Each tubular arm of a spraying drone has a 36 mm bore that carries a braided power loom of about 10 mm, a 6 mm liquid hose and, at the frame end of two of the four arms, two 2.5 mm coaxial leads. We need a stopper for both ends of every arm, 32,000 a year, that holds these lines still against rotor vibration and keeps them off the tube's cut edge, in the wet and with traces of crop chemicals about. It is pushed in by hand and should stay put by itself. At the frame end it sits flush with the tube's mouth. At the motor end it sits 70 mm inside and upside down, as the hose there bends down to a barb 6 mm beyond the mouth.

A flat disc does nearly all of this, so I cut it from 5 mm EPDM sheet on a steel-rule die. EPDM stands water and weather, and it is soft enough to grip.

What it misses is the cut edge at the motor end. The hose's middle passes 2.8 mm from that edge and the hose is 3 mm in radius, so a bare hose rubs there. I've asked the hose's designer for 30 mm of spiral wrap where it passes the mouth, wound on once the hose is through the disc.

The disc is 37 mm across, 0.5 mm oversize all round, to hold in the 36 mm bore by its own squeeze. A die cuts 5 mm rubber to about ±0.5 mm at this size, so with a 36.4 mm disc the smallest would come out at 35.9 mm and sit loose. At 37 mm the smallest is still 0.5 mm over the bore. The loom gets a 10 mm hole, 7 mm below the centre. The hose gets 5.8 mm, 9.5 mm above it, and is pinched slightly. Two 2.5 mm holes for the coaxial leads sit 10.5 mm to either side. At least 6.1 mm of rubber is left between any hole and the rim, and more than 8 mm between the hose's hole and its neighbours, so the webs don't tear as the lines are pulled through.

One pattern serves all eight places. At six of them the two small holes stay open, which costs less than a second die and a second part to mix up.

The model, in FreeCAD:

```python
"""Arm bung. Grips loom, hose and antenna leads in the tube, and keeps them off its cut edge at the frame end."""

import FreeCAD as App
import Part
from FreeCAD import Vector

TUBE_BORE = 36
BUNG_T = 5
BUNG_LOOM = (10, 0, -7)
BUNG_HOSE = (5.8, 0, 9.5)
BUNG_COAX = (2.5, 10.5, 2)


def both(points):
    """Points of the right side and their twins on the left."""
    return [(side * x, *rest) for x, *rest in points for side in (1, -1)]


bung = Part.makeCylinder(TUBE_BORE / 2 + 0.5, BUNG_T)  # the smallest die-cut disc still grips
for d, *at in (BUNG_LOOM, BUNG_HOSE, BUNG_COAX):
    for x, y in dict.fromkeys(both([at])):
        bung = bung.cut(Part.makeCylinder(d / 2, BUNG_T + 2, Vector(x, y, -1)))

result = bung
Part.show(result)
```
